The low body covers of a driverless vehicle need firm points to screw to, all round the edge of its steel floor plate. Design that point.

Measure inward from the cover's inner face and up from the floor plate's top.

- An M6 screw comes through the cover from outside, 70 mm up.
- The cover stands on the floor plate with a 2 mm thick flange that reaches up to 38 mm inward. It must slide in and out with this piece in place.
- The cover is 136 mm high, and its top flange must stay free.
- Load: a cover of about 1 kg, and knocks from feet and pallets.
- 192 pieces a year.

The cover has to come off without disturbing its support, so the support stands behind the flange and reaches forward over it. A flat gusset does this in one laser-cut piece of 10 mm S235, welded to the floor plate by a 38 mm long foot.

The foot starts 41 mm in, 3 mm behind the longest flange. In front of it the underside is relieved 8 mm high, which leaves 6 mm over the 2 mm sheet. The front edge is upright and backs the cover up to 100 mm. The rear edge slopes from the foot to a 14 mm wide top, so the piece deepens downward as the bending from a knock grows. At the weld, where the bending is greatest, the relief leaves only the foot's 38 mm. That is enough: 1000 N at the top makes about 42 N/mm² there, against a yield of 235.

The M6 thread goes into the front edge, 13 mm deep. The gusset is about 33 mm deep at that height, so the hole stays blind, and 10 mm of thickness leaves 2 mm at each side of the thread.

The model, in CadQuery:

```python
"""Cover gusset."""

import math
import cadquery as cq

PITCH = {3: 0.5, 4: 0.7, 5: 0.8, 6: 1, 8: 1.25, 10: 1.5, 12: 1.75, 16: 1.5, 20: 1.5, 22: 1}  # fine from M16: glands and panel mounts
CORE = {3: 2.5, 4: 3.3, 5: 4.2, 6: 5, 8: 6.8, 10: 8.5, 12: 10.2}
COVER_FLANGE = 40  # from the cover's outer face, so 38 from its inner face
GUSSET_T, GUSSET_H, GUSSET_FOOT, GUSSET_SCREW = 10, 100, 38, 70  # the low covers are screwed to these from outside


def tap(body, place, d, depth):
    """A blind thread, with three pitches of core hole below it."""
    thread = place.circle(d / 2).extrude(depth)
    core = place.circle(CORE[d] / 2).extrude(depth + math.ceil(3 * PITCH[d]))
    return body.cut(thread).cut(core)


def make_cover_gusset():
    """x runs inward from the cover and y up; the cover's flange slides in under it."""
    heel = COVER_FLANGE + 1
    gusset = (
        cq.Workplane("XY")
        .polyline([(heel, 0), (heel + GUSSET_FOOT, 0), (14, GUSSET_H), (0, GUSSET_H), (0, 8), (heel, 8)])
        .close()
        .extrude(GUSSET_T)
    )
    return tap(gusset, cq.Workplane("YZ", origin=(0, GUSSET_SCREW, GUSSET_T / 2)), 6, 13)


result = make_cover_gusset()
```
